Turning the ball of a 25 bar water valve from outside is this part's job, with up to 6 N m. Heights count from the ball's centre. The ball has a slot 5.5 mm wide, square to its bore, with its floor at 13 mm; the sphere's top is at 17. A 10 mm neck bore starts at 19 mm, with a spot face 13.5 mm across for a 0.8 mm washer, and ends at 22.7. Packing follows up to 24.9, then a gland nut with a 10.1 mm bore up to 37.5. A 7.5 x 1.5 mm O-ring must seal in the neck bore. The lever, 3 mm thick, has its underside at 39 and a 9.85 mm hole with two flats 6.15 mm apart, which run along the lever, as the lever does along the ball's bore; an M8 lock nut, 8 mm high, holds it. Pressure must never drive the part out. It is fitted from inside a chamber of 37.6 mm diameter. Yearly need: 200,000.

A collar on the inside makes it blow-out proof: 13 mm across, against a 10 mm bore. It bears on the washer with 2.5 x π/4 x 10² = 196 N at 25 bar.

The part is turned from free-cutting brass bar, its flats and tang are milled, and it is nickel plated. At 37 mm long it just stands upright in the chamber.

The tang is 5.35 mm thick and as long as the collar is wide, with 0.3 mm below it. The shank is 9.94 mm. A groove 2 mm wide and 7.6 mm in diameter leaves the O-ring 1.2 mm, a 20 % squeeze; there 6 N m gives 70 MPa in shear.

The lever sits on a plain key, 9.7 mm across with flats 6 mm apart, so no thread bears on its hole. The key is 2.8 mm high, less than the strip, so the nut clamps the lever onto the shoulders at the foot of the flats. A run-out groove separates key and M8 thread.

The model, in FreeCAD:

```python
"""Stem."""

import FreeCAD as App
import Part
from FreeCAD import Vector

SLOT_W = 5.5
BREAK = 0.3  # on hidden edges
SPOT_Z = 19
STEM_D, STEM_PLAY = 10, 0.06
STEM_TOP, STEM_BEVEL = 50.3, 0.8
KEY_D, KEY_H, STEM_FLATS = 9.7, 2.8, 6  # plain, two-flat key in the lever's hole
NUT_D = 8
RUN_OUT_D, RUN_OUT_W = 6.4, 1.6  # between key and thread
COLLAR_D, COLLAR_T, WASHER_T = 13, 1.2, 0.8
TANG_Z, TANG_PLAY = 13.3, 0.15  # the tang is as broad as the collar
GROOVE_Z, GROOVE_W, GROOVE_D = 21, 2, 7.6  # squeezes the cord by 20 %
LEVER_Z = 39
SHANK_D = STEM_D - STEM_PLAY
COLLAR_TOP = SPOT_Z - WASHER_T

shank, top, head = SHANK_D / 2, NUT_D / 2, COLLAR_D / 2
below, above, key_top = GROOVE_Z - GROOVE_W / 2, GROOVE_Z + GROOVE_W / 2, LEVER_Z + KEY_H
profile = [
    (0, TANG_Z), (head - BREAK, TANG_Z), (head, TANG_Z + BREAK), (head, COLLAR_TOP), (shank, COLLAR_TOP),
    (shank, below), (GROOVE_D / 2, below), (GROOVE_D / 2, above), (shank, above), (shank, LEVER_Z - BREAK),
    (KEY_D / 2, LEVER_Z), (KEY_D / 2, key_top - BREAK), (KEY_D / 2 - BREAK, key_top), (RUN_OUT_D / 2, key_top),
    (RUN_OUT_D / 2, key_top + RUN_OUT_W), (top, key_top + RUN_OUT_W), (top, STEM_TOP - STEM_BEVEL),
    (top - STEM_BEVEL, STEM_TOP), (0, STEM_TOP),
]
wire = Part.makePolygon([Vector(x, 0, z) for x, z in profile + profile[:1]])
stem = Part.Face(wire).revolve(Vector(0, 0, 0), Vector(0, 0, 1), 360)

# flats that key the lever; it is clamped on the shoulders that they leave
flats_h = STEM_TOP - LEVER_Z
flats = Part.makeCylinder(COLLAR_D, flats_h, Vector(0, 0, LEVER_Z)).cut(
    Part.makeBox(COLLAR_D, STEM_FLATS, flats_h, Vector(-COLLAR_D / 2, -STEM_FLATS / 2, LEVER_Z))
)

# tang that drives the ball
tang_w, tang_l = SLOT_W - TANG_PLAY, 1.5 * COLLAR_D
tang_h = COLLAR_TOP - COLLAR_T - TANG_Z
tang = Part.makeCylinder(COLLAR_D, tang_h, Vector(0, 0, TANG_Z)).cut(
    Part.makeBox(tang_w, tang_l, tang_h, Vector(-tang_w / 2, -tang_l / 2, TANG_Z))
)

result = stem.cut(flats).cut(tang).removeSplitter()
Part.show(result)
```
